We need the lower half of a drone's hull, 60 a year. Heights count from the point where the six arm axes meet; x is the nose.

- The upper half meets it at height 12.5 mm, edge to edge. Strips bonded inside both halves lap the seam.
- Arms leave at 30° from the nose and every 60° after, rising 2.5°. On each axis lies a 45 mm spar, ending in a socket band 44.8 mm across, 338 to 359 mm out, with M2.5 screws at 343 mm.
- The inner frame reaches radius 161 mm. It rests on four plates, 47 × 23 mm, centred at (±76, ±78), undersides at −36.6 mm.
- Outside, each plate takes a leg bracket on four M4 screws, 37 × 14 mm apart. Payload screws sit at (±42, ±78).
- A 16 mm switch goes in the rear at −6 mm, and 8 mm aerial studs under the front-left and rear-left arms, 258 mm out.
- A 24 mm buzzer is glued to the inside of the belly at (10, 0) and sounds through it.

The frame carries the rotors. A ring on each spar, 212 mm out, is bonded into the shell, which so stiffens the frame against twist. The shell meets rain, sun, handling and −10 to 40 °C.

The frame takes the thrust, so this is mainly a weather skin, though its bonds to the spars make it stiffen the frame against twist: PC-ABS, 1.4 mm, tough in the cold. At 60 a year I thermoform it on one tool, then rout the edge, drill and paint.

The belly is flat to radius 138 mm because the plates' corners reach 132 mm. Its outside lies at −38 mm, which puts the inside on the plates. The wall swells to radius 192 mm at the seam, leaving 29 mm beside the frame at that height for leads.

Each stub tapers from 63 to 48 mm and blends into the bowl with an 18 mm fillet, so the sheet has no sharp corner to thin over. At the end its bore is 45.2 mm: 0.2 mm of glue round the socket band. The seam stays within 6 mm of the stub axes, so the undercut is only about half a millimetre and the shell springs off the tool.

Payload holes are 9 mm, wide enough for a screw head to reach the plate. Two 4 mm holes in the belly, 50 mm before and behind the middle, let water out. A third, under the buzzer, lets out its sound.

The part in CadQuery (millimetres):

```python
"""Lower shell."""

import math
import cadquery as cq

ARMS = range(6)
DIHEDRAL = 2.5
BEARINGS = [-30 - 60 * k for k in ARMS]
GLUE, BOND = 0.2, 0.15  # they set this edge 0.05 below the parting; the upper half's lies 0.1 above it, which leaves 0.15 for glue
CLEAR_M4 = 4.5
SIDES = (1, -1)
WALL = 1.4
BELLY, PARTING, SEAM, CROWN = -38, 12.5, 54, 124
HULL = [(138, BELLY, 0), (164, -34, 20), (182, -21, 52), (192, PARTING, 90), (187, 35, 114), (175, SEAM, 128), (166, 65, 131)]
STUB_ROOT, STUB_NECK, STUB_END, STUB_ROOT_D, STUB_D = 160, 320, 358, 63, 48
DRAIN_R, DRAIN_D = 50, 4
SWITCH_H, SWITCH_D = -6, 16
DECK_WINDOW = 60
MOUTH = 372
KEY_Z = -29
RADIAL_CLEAR = 2.9
LEG_X = 76
BRACKET_Y = 78
BRACKET_HOLES = (37, 14)
PAYLOAD_X, PAYLOAD_HOLE = 42, 9  # four M4 hard points, 84 x 156
CLAMP_S = 258
STUD_D = 8
AERIAL_ARMS = (3, 5)


def heading(degrees):
    return cq.Vector(math.cos(math.radians(degrees)), 0, math.sin(math.radians(degrees)))


def outline(rows, wall=0.0):
    """The smooth curve through the rows, or the one a wall's thickness inside it."""
    curve = cq.Edge.makeSpline([cq.Vector(r, 0, z) for r, z, _ in rows], [heading(slope) for *_, slope in rows])
    points = [curve.positionAt(k / 16) + curve.tangentAt(k / 16).cross(cq.Vector(0, 1, 0)) * wall for k in range(17)]
    return cq.Edge.makeSpline(points, [curve.tangentAt(0), curve.tangentAt(1)])


def bowl(rows, wall=0.0):
    """A body of revolution under its outline."""
    curve = outline(rows, wall)
    start, end = curve.startPoint(), curve.endPoint()
    return (
        cq.Workplane("XZ")
        .add(curve)
        .toPending()
        .moveTo(end.x, end.z)
        .lineTo(0, end.z)
        .lineTo(0, start.z)
        .lineTo(start.x, start.z)
        .wire()
        .revolve(360, (0, 0, 0), (0, 1, 0))
    )


def on_skin(rows, height):
    """A plane on the hull at bearing 0: z points outward, x up the slope."""
    curve = outline(rows)
    t = min((k / 200 for k in range(201)), key=lambda t: abs(curve.positionAt(t).z - height))
    at, way = curve.positionAt(t), curve.tangentAt(t)
    return cq.Plane(at, way, cq.Vector(way.z, 0, -way.x))


def corners(x, y):
    return [(i * x / 2, j * y / 2) for i in SIDES for j in SIDES]


def stub_radius(s):
    return (STUB_ROOT_D + (STUB_D - STUB_ROOT_D) * (s - STUB_ROOT) / (STUB_NECK - STUB_ROOT)) / 2


def on_arm(part, bearing):
    """Swing a part drawn along x onto an arm."""
    return part.rotate((0, 0, 0), (0, 1, 0), -DIHEDRAL).rotate((0, 0, 0), (0, 0, 1), bearing)


def stub_hole(s, r, d):
    """A drill through the underside of a stub that lies along x."""
    return cq.Workplane("XY", origin=(s, 0, -r)).circle(d / 2).extrude(3 * WALL, both=True)


def hull_body(wall=0.0, past=0.0):
    """The hull with its six stubs, or the room a wall's thickness inside, which runs past the open ends."""
    end = STUB_END + 2 + past
    stub = (
        cq.Workplane("XZ")
        .polyline([
            (STUB_ROOT, 0),
            (STUB_ROOT, STUB_ROOT_D / 2 - wall),
            (STUB_NECK, STUB_D / 2 - wall),
            (end, STUB_D / 2 - wall),
            (end, 0),
        ])
        .close()
        .revolve(360, (0, 0, 0), (1, 0, 0))
    )
    hull = bowl(HULL, wall)
    for bearing in BEARINGS:
        hull = hull.union(on_arm(stub, bearing))
    return hull.faces("%CONE").edges("%BSPLINE").fillet(18 + wall)


shell = hull_body().cut(hull_body(WALL, 2))

# the stubs are trimmed upright
shell = shell.cut(
    cq.Workplane("XY", origin=(0, 0, PARTING))
    .polarArray(STUB_END + STUB_D / 2, BEARINGS[0], 360, len(ARMS))
    .box(STUB_D, 2 * STUB_D, 2 * STUB_D)
)
shell = shell.cut(
    cq.Workplane("XY", origin=(0, 0, PARTING + GLUE / 2 - BOND))
    .box(3 * STUB_END, 3 * STUB_END, CROWN, centered=(True, True, False))
)

# stub screws and aerial leads
stub_screw = stub_hole(MOUTH + KEY_Z, STUB_D / 2, RADIAL_CLEAR)
for bearing in BEARINGS:
    for angle in (-45, 45):
        shell = shell.cut(on_arm(stub_screw.rotate((0, 0, 0), (1, 0, 0), angle), bearing))
lead_hole = stub_hole(CLAMP_S, stub_radius(CLAMP_S), STUD_D + 0.2)
for k in AERIAL_ARMS:
    shell = shell.cut(on_arm(lead_hole, BEARINGS[k]))

# the switch settles so that its nut bears on four corners
switch = (
    cq.Workplane(on_skin(HULL, SWITCH_H))
    .transformed(rotate=(0, -0.4, 0))
    .circle((SWITCH_D + 0.25) / 2)
    .extrude(3 * WALL, both=True)
    .rotate((0, 0, 0), (0, 0, 1), 180)
)
shell = shell.cut(switch)

# holes in the belly
HARD_POINTS = corners(2 * PAYLOAD_X, 2 * BRACKET_Y)
BRACKET_SCREWS = [(x + i, y + j) for x, y in corners(2 * LEG_X, 2 * BRACKET_Y) for i, j in corners(*BRACKET_HOLES)]
DRAINS, SOUND_HOLE = [(DRAIN_R, 0), (-DRAIN_R, 0)], (DECK_WINDOW / 6, 0)
for holes, d in ((HARD_POINTS, PAYLOAD_HOLE), (BRACKET_SCREWS, CLEAR_M4), ([*DRAINS, SOUND_HOLE], DRAIN_D)):
    shell = shell.cut(
        cq.Workplane("XY", origin=(0, 0, BELLY)).pushPoints(holes).circle(d / 2).extrude(3 * WALL, both=True)
    )

result = shell
```
